- Closes the underside of a robot's hollow cast base, so that cables stay in and dirt and fingers stay out.
- The base has a recess for it, 229 x 154 mm with 11 mm corners and 5 mm deep, from x -96 to 133 about the shoulder axis. The opening inside is about 210 x 122 mm.
- Four M4 threads in the recess at x -60 and 105, y ±69.
- The base stands flat on a pedestal, so plate and screw heads must stay within the 5 mm.
- Carries only a loose loop of cable, 1 or 2 kg.
- Dry hall; 600 a year.

Only a cable loop rests on this plate, so flat sheet is enough: 2 mm DC01, laser cut, tumbled and zinc plated.

Depth is the one thing to watch. The plate takes 2 of the 5 mm, and an M4 button head takes 2.2, which leaves 0.8 mm above the pedestal. A cap head, 4 mm high, would hold the base off its seat.

The outline is 227 x 152 mm with 10 mm corners, 1 mm smaller all round than the milled recess, and it still overlaps the opening by about 8 mm at the ends and 15 at the sides. The four holes are 4.5 mm, so the plate drops on without fitting.

CAD program (CadQuery, mm):

```python
"""Floor plate."""

import cadquery as cq

CLEAR = {3: 3.4, 4: 4.5, 5: 5.5, 6: 6.6, 8: 9}


def both_sides(*spots):
    return [(x, side * y) for x, y in spots for side in (1, -1)]


FLOOR_FRONT = -95
FLOOR_REAR = 132
FLOOR_W = 152
FLOOR_CORNER = 10
FLOOR_T = 2
FLOOR_SPOTS = both_sides((-60, 69), (105, 69))


def make_floor_plate():
    return (
        cq.Workplane("XY")
        .center((FLOOR_FRONT + FLOOR_REAR) / 2, 0)
        .rect(FLOOR_REAR - FLOOR_FRONT, FLOOR_W)
        .extrude(FLOOR_T)
        .edges("|Z")
        .fillet(FLOOR_CORNER)
        .faces(">Z")
        .workplane(origin=(0, 0, FLOOR_T))
        .pushPoints(FLOOR_SPOTS)
        .hole(CLEAR[4])
    )


result = make_floor_plate()
```
